To set a welding robot's main axis to zero, a fitter pushes a 6 mm gauge pin through a hole on the turret into one in the base; this part carries the turret's hole. From the main axis and the floor, the base's hole lies 267 mm forward and 65 mm to the left with its mouth at height 180, while the turret offers an upright face, left as cast, 242 mm forward with two M6 threads at height 276, 57 and 73 mm to the left. When the turret turns, the part passes over base features up to height 190 and round a drum of 245 mm radius that ends at height 205; it must come off where a cell fits stop pins, and 800 a year are needed.

The turret's face stands well above the base's hole, so an angle is the shortest link: one leg up the face, one foot out over the hole. It is S355 sheet, 5 mm thick and 30 mm wide, laser cut and bent once. The thickness guides the gauge pin; nothing else loads the part.

The foot's underside lies at height 194. That clears the base's features by 4 mm as the turret turns and leaves the pin a gap of 14 mm to cross. The pin passes through a slot in the foot, 6 mm wide and 12 mm long, that points at the main axis. The slot's middle is 11 mm from the foot's end; 5 mm of metal is left there, and 6.6 mm of flat before the bend.

The slot is milled to the gauge pin's fit in a jig after bending, since a bend's position varies more than a gauge allows. The two screws pass 6.6 mm holes, so the plate can shift 0.3 mm at each. As they are only 16 mm apart, it can also tilt on the turret's face, and the slot, 80 mm below them, can swing 3 mm to either side. It is therefore tightened with the gauge in place, and only while the main axis stands at its known zero by its encoder: the gauge can't tell a swung plate from a turned turret. If the encoder's count is lost while the plate is off, the plate can't bring the zero back, and the axis must be calibrated afresh. Two screws also make it quick to remove.

The turret's cast face can stand 1 to 2 mm out of place, fore or aft, and the screws let the plate slide only along that face, so a pin through a round hole might not enter the base's hole. The slot frees the pin by 3 mm each way. As it lies 14° off the fore and aft line, that is 2.9 mm fore and aft: 2 mm for the face's place, and 0.9 mm for a face that leans. A face 2 mm out also asks the plate to move 0.5 mm sideways, which its swing allows. Since the slot points at the main axis, it still fixes the turret's angle, wherever along it the pin stands.

A face that stands back also brings the plate too near the drum. The plate's inner edge, 242 mm forward and 50 mm to the left, runs 247.1 mm from the main axis and clears the drum by 2 mm; with the face 2 mm further back only 0.2 mm is left, and the drum could knock the plate out of place. There the plate is packed out with shims at both screws, before it is set with the gauge, until it clears the drum by 2 mm all the way round. The screws reach 11 mm into the turret and can spare 2 mm for the shims. The model below is the plate alone, without shims.

The model, in build123d:

```python
"""Zero plate."""

import math
from dataclasses import dataclass, replace
from build123d import *

UP = Vector(0, 0, 1)
FRONT, REAR = Vector(-1, 0, 0), Vector(1, 0, 0)
PITCH = {4: 0.7, 5: 0.8, 6: 1, 8: 1.25, 10: 1.5, 12: 1.75, 16: 2, 20: 2.5}
CLEARANCE = {4: 4.5, 5: 5.5, 6: 6.6, 8: 9, 10: 11, 12: 13.5, 16: 17.5, 20: 24}
HEAD = {4: 7, 5: 8.5, 6: 10, 8: 13, 10: 16, 12: 18, 16: 24, 20: 30}
TAP_DRILL = {4: 3.3, 5: 4.2, 6: 5, 8: 6.8, 10: 8.5, 12: 10.2, 16: 14}
DRILL_POINT, JIG_POINT = 140, 118


def sin(degrees):
    return math.sin(math.radians(degrees))


def cos(degrees):
    return math.cos(math.radians(degrees))


def point(frame, *at):
    return (frame * Pos(*at)).position


def way(frame, direction):
    return point(frame, *direction) - frame.position


def facing(at, out, x=None):
    """The plane through a point whose z points along out."""
    out = Vector(out).normalized()
    return Plane(at, x_dir=x or (UP if abs(out.X) > 0.99 else REAR - out * out.X), z_dir=out)


def side(y):
    """The upright plane at y, drawn in x and z."""
    return Plane.XZ.offset(-y)


def across(x):
    """The upright plane at x, drawn in y and z."""
    return Plane.YZ.offset(x)


def level(z):
    return Plane.XY.offset(z)


def on(plane, points):
    return tuple(plane.from_local_coords((u, v, 0)) for u, v in points)


@dataclass(frozen=True)
class Holes:
    """Like holes with their mouths at the points. Kinds: through, blind, flat, reamed, reamed blind, tapped, tapped through."""
    at: tuple
    out: Vector
    d: float
    depth: float
    kind: str = "through"
    above: float = 0  # metal that stands over the mouths
    fine: float = 0  # pitch of a fine thread

    @property
    def pitch(self):
        return self.fine or PITCH[self.d]

    @property
    def core(self):
        return self.d - self.fine if self.fine else TAP_DRILL[self.d]

    @property
    def drilled(self):
        return self.depth + 2 * self.pitch

    @property
    def mouths(self):
        return [facing(p, self.out).location for p in self.at]

    def seats(self, d, above):
        return Holes(self.at, self.out, d, 0, "flat", above)

    def within(self, frame):
        back = frame.inverse()
        return replace(self, at=tuple(point(back, *p) for p in self.at), out=way(back, self.out))

    def threads(self):
        return [{"male": False, "d": self.d, "pitch": self.pitch, "from": p, "to": p - self.out * self.depth} for p in self.at]


@dataclass(frozen=True)
class Bolts:
    """Socket screws through a joint face: the points lie on that face, and the heads bear grip beyond it along out."""
    at: tuple
    out: Vector
    d: int
    length: float
    grip: float

    def tapped(self, through=0, above=0):
        if through:
            return Holes(self.at, self.out, self.d, through, "tapped through", above)
        return Holes(self.at, self.out, self.d, self.length - self.grip + 2 * PITCH[self.d], "tapped", above)

    def clear(self, above=0):
        return Holes(tuple(p + self.out * self.grip for p in self.at), self.out, CLEARANCE[self.d], self.grip, above=above)

    def seats(self, above):
        return Holes(tuple(p + self.out * self.grip for p in self.at), self.out, HEAD[self.d] + 2, 0, "flat", above)

    def within(self, frame):
        back = frame.inverse()
        return replace(self, at=tuple(point(back, *p) for p in self.at), out=way(back, self.out))

    def placed(self, frame):
        return self.within(frame.inverse())


@dataclass(frozen=True)
class Sheet:
    """Bent sheet. The path of its underside is drawn on the plane, with the metal to its left; each leg spans (from, to) along the plane's normal."""
    plane: Plane
    path: tuple
    spans: tuple
    t: float

    @property
    def radius(self):
        return 1.5 * self.t

    def stretches(self):
        """Legs and bends in turn: start, heading in degrees, and the length of a leg or the angle and centre of a bend."""
        corners = [Vector(*p) for p in self.path]
        runs = [b - a for a, b in zip(corners, corners[1:])]
        headings = [math.degrees(math.atan2(r.Y, r.X)) for r in runs]
        angles = [(b - a + 180) % 360 - 180 for a, b in zip(headings, headings[1:])]
        radii = [self.radius + self.t * (a > 0) for a in angles]
        backs = [0, *(r * math.tan(math.radians(abs(a) / 2)) for r, a in zip(radii, angles)), 0]
        for k, (run, heading) in enumerate(zip(runs, headings)):
            along = run.normalized()
            yield "leg", corners[k] + along * backs[k], heading, run.length - backs[k] - backs[k + 1], self.spans[k]
            if k < len(angles):
                start = corners[k + 1] - along * backs[k + 1]
                centre = start + Vector(-along.Y, along.X) * math.copysign(radii[k], angles[k])
                span = (max(self.spans[k][0], self.spans[k + 1][0]), min(self.spans[k][1], self.spans[k + 1][1]))
                yield "bend", start, heading, (angles[k], centre), span


def gauge_hole(at, out):
    """The base's gauge hole. At the zero of J1, the main axis, one pin passes through the plate's slot into it."""
    return Holes((Vector(at),), Vector(out).normalized(), 6, 8, "reamed blind", 2)


def outline(corners):
    """A face from corners (u, v) or (u, v, radius)."""
    points = [Vector(*c[:2]) for c in corners]
    if sum(a.cross(b).Z for a, b in zip(points, points[1:] + points[:1])) < 0:
        return outline(corners[::-1])
    ends = []
    for k, (corner, here) in enumerate(zip(corners, points)):
        before, after = (points[k - 1] - here).normalized(), (points[(k + 1) % len(points)] - here).normalized()
        r, half = corner[2] if len(corner) > 2 else 0, before.get_angle(after) / 2
        back = r * cos(half) / sin(half)
        ends.append((here + before * back, here + (before + after).normalized() * (r / sin(half) - r), here + after * back) if r else (here,))
    edges = []
    for here, following in zip(ends, ends[1:] + ends[:1]):
        edges += [Edge.make_three_point_arc(*here)] if len(here) == 3 else []
        edges += [Edge.make_line(here[-1], following[0])] if (here[-1] - following[0]).length > 1e-6 else []
    return Face(Wire(edges))


def rectangle(u0, u1, v0, v1, r=0):
    return [(u0, v0, r), (u1, v0, r), (u1, v1, r), (u0, v1, r)]


def slab(shape, plane, z0, z1, mode=Mode.ADD):
    face = outline(shape) if isinstance(shape, list) else shape
    extrude(plane.offset(z0) * face, z1 - z0, dir=plane.z_dir, mode=mode)


def drill(*sets):
    cutters = []
    for holes in sets:
        r, top, depth = holes.d / 2, holes.above, holes.depth
        cone = cos(DRILL_POINT / 2) / sin(DRILL_POINT / 2)
        if holes.kind == "tapped":
            core = holes.core / 2
            floor = [(r, -depth), (core, -depth), (core, -holes.drilled), (0, -holes.drilled - core * cone)]
        elif holes.kind.endswith("blind"):
            floor = [(r, -depth), (0, -depth - r * cos(JIG_POINT / 2) / sin(JIG_POINT / 2))]
        else:
            past = 0 if holes.kind == "flat" else 0.5
            floor = [(r, -depth - past), (0, -depth - past)]
        cutter = Solid.revolve(Plane.XZ * outline([(0, top), (r, top), *floor]), 360, Axis.Z)
        cutters += [cutter.moved(facing(p, holes.out).location) for p in holes.at]
    add(cutters, mode=Mode.SUBTRACT)


def fold(sheet, corner=5):
    """Adds the bent sheet, with the corners of its two free ends rounded."""
    stretches, solids = list(sheet.stretches()), []
    for k, (kind, start, heading, size, (w0, w1)) in enumerate(stretches):
        along, left = Vector(cos(heading), sin(heading)), Vector(-sin(heading), cos(heading))
        if kind == "leg":
            r0, r1 = corner * (k == 0), corner * (k == len(stretches) - 1)
            flat = outline([(0, -w1, r0), (size, -w1, r1), (size, -w0, r1), (0, -w0, r0)])
            solids.append(Solid.extrude(Plane(start, along, left) * flat, left * sheet.t))
        else:
            angle, centre = size
            section = Face(Wire.make_polygon([start + left * t + UP * w for t, w in ((0, w0), (sheet.t, w0), (sheet.t, w1), (0, w1))]))
            solids.append(Solid.revolve(section, abs(angle), Axis(centre, UP * math.copysign(1, angle))))
    add([solid.moved(sheet.plane.location) for solid in solids])


STOP_BOSS_TOP = 180
J1_ZERO = (-267, -65)
J1_ZERO_HOLE = gauge_hole((*J1_ZERO, STOP_BOSS_TOP), UP)
ZERO_PAD = rectangle(-242, -200, J1_ZERO[1] - 18, J1_ZERO[1] + 15)
ZERO_PLATE = Sheet(side(J1_ZERO[1]), ((J1_ZERO[0] - 11, 194), (ZERO_PAD[0][0], 194), (ZERO_PAD[0][0], 284)), ((-15, 15),) * 2, 5)  # it has J1's gauge slot, and comes off where stop pins are fitted
ZERO_BOLTS = Bolts(on(across(ZERO_PAD[0][0]), [(J1_ZERO[1] + y, 276) for y in (-8, 8)]), FRONT, 6, 16, ZERO_PLATE.t)
ZERO_SLOT = rectangle(-6, 6, -J1_ZERO_HOLE.d / 2, J1_ZERO_HOLE.d / 2, 2.99)  # milled after bending; its length takes up the place of the turret's cast face
ZERO_SLOT_PLANE = facing((*J1_ZERO, ZERO_PLATE.path[1][1]), UP, -Vector(*J1_ZERO))  # on the foot's underside, with x toward the main axis


def bracket(sheet, *holes, shape=None, plane=side(0)):
    with BuildPart() as piece:
        fold(sheet, 0 if shape else 5)
        if shape:
            slab(shape, plane, -400, 400, Mode.INTERSECT)
        drill(*holes)
    return piece.part


with BuildPart() as zero_plate:
    add(bracket(ZERO_PLATE, ZERO_BOLTS.clear()))
    slab(ZERO_SLOT, ZERO_SLOT_PLANE, 0, ZERO_PLATE.t, Mode.SUBTRACT)

result = zero_plate.part
```
